Inside the control cabinet, board and relays should be wired on the bench and put in as one unit. Please design what carries them. Origin at the cabinet's centre, x across, y up.

The cabinet has four bosses with M4 threads at (±115, ±113), which stand 8 mm off its rear wall. Corner pillars leave 260 mm of width, and the walls leave 252 mm of height.

The controller board, 220 by 110 mm, is centred at (0, -45). It rests on six standoffs with 4.2 mm shanks at (±105, 5), (±105, -95), (-9, -82) and (-12, 5). A heat pad, 90 by 18 mm, centred at (-60, -76), must find flat metal. Three relay units at x = -70, 0 and 70 each take two M4 screws, at y = 29 and 101.

The load is about 1 kg, on a vehicle that shakes. We build ten a year.

One flat plate of 250 by 244 mm fits between the pillars and reaches all four bosses, with at least 9 mm of metal from each hole's centre to the edge. At 2.3 mm the sheet is stiff enough for a kilogram of parts held at four corners.

Only 8 mm lies behind it, and nobody can hold a nut there once it is in. All threads must therefore stay in the plate. The six relay holes are 5.4 mm, for pressed-in M4 clinch nuts that stand 2 mm proud at the back. The six board holes are 4.2 mm, for pressed-in standoffs. Every unit can then be changed from the front.

The area under the heat pad has no holes, so the plate takes up and spreads the heat. Aluminium would spread it better, but steel grips pressed-in threads more firmly under vibration.

DC01 is laser-cut, the press-fit holes are drilled to size, and zinc plating guards against condensation.

The model, in CadQuery:

```python
"""Mounting plate."""

import cadquery as cq

SKIN = 2.28
SIDES = (-1, 1)  # left, right
CLEAR = {3: 3.4, 4: 4.5, 5: 5.5, 6: 6.6, 8: 9, 10: 11, 12: 13.5, 16: 17.5, 20: 22}


def corners(a, b):
    """The four corners of a rectangle a by b round the origin."""
    return [(i * a / 2, j * b / 2) for i in SIDES for j in SIDES]


CLINCH = {4: (5.4, 7.9, 2), 6: (8.7, 11, 4)}  # clinch nuts: shank, body, height
PLATE_SCREWS = corners(230, 226)
BOARD_AT = (0, -45)
BOARD_HOLES = [*corners(210, 100), (-9, -37), (-12, 50)]
RELAYS = ((-70, 65), (0, 65), (70, 65))  # safety relay, contactor, fuse block


def shifted(at, pattern):
    return [(at[0] + u, at[1] + v) for u, v in pattern]


RELAY_SCREWS = [(u, v + s * 36) for u, v in RELAYS for s in SIDES]

plate = cq.Workplane("XY").rect(250, 244).extrude(SKIN).edges("|Z").fillet(5)
for places, d in ((PLATE_SCREWS, CLEAR[4]), (shifted(BOARD_AT, BOARD_HOLES), 4.2), (RELAY_SCREWS, CLINCH[4][0])):
    plate = plate.cut(cq.Workplane("XY").pushPoints(places).circle(d / 2).extrude(SKIN))

result = plate
```
